In a pipette's drive, a motor turns a nut on an M2 × 0.25 lead screw. Something has to stop the screw turning with it and press on the piston. That is this part, fixed to the screw's lower end.

The screw ends in a hexagon 2.8 across flats and 1.4 high, with a Ø1.8 neck 1.5 long above it. Two glass-filled nylon walls run either side, 7.84 apart at the middle and slightly wider toward their edges, and 11 deep. The window between them is 21 high and we need 17 of travel, with the part itself meeting both ends as a stop.

From below, the piston's stem, about Ø3, pushes up with 3 N. The motor can twist the screw with 1.7 N mm. The part slides dry for the life of the pipette, and any rotation shows up as a volume error. 20,000 a year.

Acetal slides well on nylon without grease, so the part is a plain acetal block moulded directly round the screw's head. The hexagon takes the torque, and the plastic round the neck stops the head pulling out. A separate block would need a fastener and would add play.

The height is 4, because 21 less 17 of travel leaves exactly that. The head sits at mid-height with 1.3 of plastic above and below, so the piston's stem pushes on solid material.

At 7.6 wide it has 0.12 of clearance a side. It is 8 long along the walls, so that clearance lets it turn only a few degrees. At 0.25 mm a turn, that shifts the screw by less than 0.005 mm. The vertical corners are rounded to 0.6, so they don't scrape the walls.

The mould parts at half height, level with the middle of the screw's head.

CAD program (CadQuery, mm):

```python
"""Slider."""

import math

import cadquery as cq

SLIDER_W, SLIDER_L, SLIDER_H = 7.6, 8, 4
LEAD_SCREW_D, LEAD_SCREW_L, HEX_AF, HEX_H, NECK_D, NECK_L = 2, 29.3, 2.8, 1.4, 1.8, 1.5


def make_lead_screw():  # M2 x 0.25
    head = cq.Workplane("XY").polygon(6, HEX_AF / math.cos(math.pi / 6)).extrude(-HEX_H)
    neck = cq.Workplane("XY").circle(NECK_D / 2).extrude(NECK_L)
    thread = (
        cq.Workplane("XY")
        .workplane(offset=NECK_L)
        .circle(LEAD_SCREW_D / 2)
        .extrude(LEAD_SCREW_L - NECK_L)
    )
    return head.union(neck).union(thread)


slider = (
    cq.Workplane("XY", origin=(0, 0, -HEX_H / 2))
    .box(SLIDER_W, SLIDER_L, SLIDER_H)
    .edges("|Z")
    .fillet(0.6)
    .cut(make_lead_screw())
)

result = slider
```
